- Job: carry a plastic support ring on the free end of a ball screw, so that the screw doesn't whirl at 3,000 rpm inside a hollow rod.
- Datum: the shoulder where the 8 mm screw steps down to its tip. The tip is 5.025 mm across and 7.5 mm long.
- Support ring: split acetal, 11.9 mm outside, 9.05 mm inside, 4 mm long. It must be free to turn and to close slightly, and is sprung on from the end.
- The rod's bore is 12 mm and slides past at up to 250 mm/s.
- Room: 11.5 mm ahead of the shoulder, nothing behind it. A part with an 8.6 mm bore comes close there.
- It goes on after the piston, which has to pass over the bare tip.
- Light side load only; greased, indoors.
- 5,000 a year.

Because the piston passes over the tip first, this has to be a separate piece added last. It is a 303 stainless bush, 9 mm long, with bore and groove turned in one chucking so that the ring runs true to the screw.

The 5 mm bore grips the tip by 0.025 mm. The bush stops on the screw's shoulder and reaches 1.5 mm past the tip.

At 10.4 mm across it clears the rod by 0.8 mm a side, so only the plastic can touch. The groove is 8.8 mm across and 4.2 mm wide: the ring has 0.2 mm of end play and can close by 0.25 mm in a tight tube. Its flanks still stand 0.67 mm above the ring's bore and keep it in. The 0.8 mm chamfer at the front starts the ring: it begins at 8.8 mm across, inside the ring's bore, and leaves 1.6 mm of the front flank at full height. A 0.5 mm chamfer would begin at 9.4 mm, 0.35 mm more than the ring's bore, and the ring would have to be opened by hand first.

The part in FreeCAD (millimetres):

```python
"""Wear ring holder. Z = 0 is its front end; the screw's shoulder is at Z = 9."""

import FreeCAD as App
import Part
from FreeCAD import Vector

RING_LEAD_IN = 0.8  # begins inside the ring's 9.05 mm bore, so that the ring can be pushed on
BREAK = 0.3
SCREW_END_D = 5
TIP_D, TIP_L, TIP_GROOVE_D = 10.4, 9, 8.8
WEAR_L = 4
TIP_GROOVE_W = WEAR_L + 0.2
TIP_GROOVE_Z = (TIP_L - TIP_GROOVE_W) / 2

# Half section as (radius, z)
section = [
    (SCREW_END_D / 2, 0),
    (TIP_D / 2 - RING_LEAD_IN, 0),
    (TIP_D / 2, RING_LEAD_IN),
    (TIP_D / 2, TIP_GROOVE_Z),
    (TIP_GROOVE_D / 2, TIP_GROOVE_Z),
    (TIP_GROOVE_D / 2, TIP_GROOVE_Z + TIP_GROOVE_W),
    (TIP_D / 2, TIP_GROOVE_Z + TIP_GROOVE_W),
    (TIP_D / 2, TIP_L - BREAK),
    (TIP_D / 2 - BREAK, TIP_L),
    (SCREW_END_D / 2 + BREAK, TIP_L),
    (SCREW_END_D / 2, TIP_L - BREAK),
]
points = [Vector(r, 0, z) for r, z in section]
profile = Part.Face(Part.makePolygon(points + points[:1]))
holder = profile.revolve(Vector(0, 0, 0), Vector(0, 0, 1), 360)

result = holder
Part.show(result)
```
